The open end of a 32 mm air cylinder needs a lid that can be taken out to change the piston seals. Heights run from the floor of the recess that the lid sits on.

- Recess: 35 mm across. A retaining ring, 31.2 mm inside, lies across it from 1.4 mm above the floor.
- Below the floor the housing is 33 mm across for 5.3 mm. Its mouth is a cone, 34 mm across at the floor, which narrows to 33 mm within 1.4 mm.
- The piston's 14 mm hub must stop 4.2 mm below the floor, with up to 603 N.
- A 1.5 mm air drilling enters the side wall, centred 4.45 mm below the floor, and must stay mostly open.
- Seal: standard O-ring, 30 × 1.5 mm.
- Air at up to 8 bar; 5 to 60 °C.
- Yearly need: 1,000.

The air pushes with π/4 × 33² × 0.8 = 684 N, and the piston strikes the middle. A disc 5.6 mm thick takes both easily in aluminium 6061-T6, turned from bar.

The flange is 1.4 mm thick, so it fills the space between recess floor and ring. The spigot reaches 4.2 mm down, where it is the piston's stop. That covers about 30% of the air drilling, a price for keeping the cylinder short.

Both diameters are 0.1 mm under their bores. The O-ring groove is 2 mm wide on a 30.6 mm root, which squeezes the 1.5 mm cord by 20%. It lies 0.8 mm above the spigot's end, clear of the drilling. A chamfer of 0.3 mm helps the spigot into its bore, where the housing's cone squeezes the seal on the way in. The same chamfer on the flange's top only breaks the edge.

With the ring off, the seal still holds the plug, and its outer face lies sunk in the recess. A plain face would leave nothing to grip but a gap of 0.05 mm around the flange. So there is an M3 hole in the middle of that face, drilled 4 mm deep with 3 mm of thread, and a screw can pull the plug out. About 1.1 mm stays closed under the drill's point, with only 4 N of air to hold. At the hole's rim the piston's push bends the disc with about 40 MPa, far below the alloy's yield point of some 275 MPa.

The part in build123d (millimetres):

```python
"""Bore plug. Origin under the flange, which sits on the floor of the recess."""

from build123d import *

LEAD = 0.5
EDGE = 0.3  # broken edges and lead-ins
MOUTH = 0.2  # chamfer of the tapped hole
BORE = 32
RECESS_D = 35
STEP_D = BORE + 2 * LEAD
PLUG_T, PLUG_FLANGE_T, PLUG_PLAY, PLUG_LAND = 5.6, 1.4, 0.1, 0.8
PLUG_GROOVE_D = 30.6
PLUG_GROOVE_W = 2
PLUG_SPIGOT_H = PLUG_T - PLUG_FLANGE_T
PLUG_GROOVE_Z = PLUG_LAND + PLUG_GROOVE_W / 2 - PLUG_SPIGOT_H
PULL_D, PULL_CORE = 3, 2.5  # M3, for a screw that pulls the plug out
PULL_THREAD, PULL_DRILL, PULL_POINT = 3, 4, 0.45  # depths, and height of the drill's point
ON_BASE = (Align.CENTER, Align.CENTER, Align.MIN)
HANGING = (Align.CENTER, Align.CENTER, Align.MAX)

with BuildPart() as plug:
    Cylinder((RECESS_D - PLUG_PLAY) / 2, PLUG_FLANGE_T, align=ON_BASE)
    Cylinder((STEP_D - PLUG_PLAY) / 2, PLUG_SPIGOT_H, align=HANGING)
    rims = plug.edges().group_by(Axis.Z)
    chamfer(rims[0] + rims[-1], EDGE)
    with BuildSketch(Plane.XY.offset(PLUG_GROOVE_Z)):
        Circle(RECESS_D / 2)
        Circle(PLUG_GROOVE_D / 2, mode=Mode.SUBTRACT)
    extrude(amount=PLUG_GROOVE_W / 2, both=True, mode=Mode.SUBTRACT)
    # Pulling hole
    with BuildSketch(Plane.XZ.shift_origin((0, 0, PLUG_FLANGE_T))):
        Polygon((0, 0), (PULL_D / 2 + MOUTH, 0), (PULL_D / 2, -MOUTH), (PULL_D / 2, -PULL_THREAD), (PULL_CORE / 2, -PULL_THREAD),
                (PULL_CORE / 2, -PULL_DRILL), (0, -PULL_DRILL - PULL_POINT), align=None)
    revolve(axis=Axis.Z, mode=Mode.SUBTRACT)

result = plug.part
```
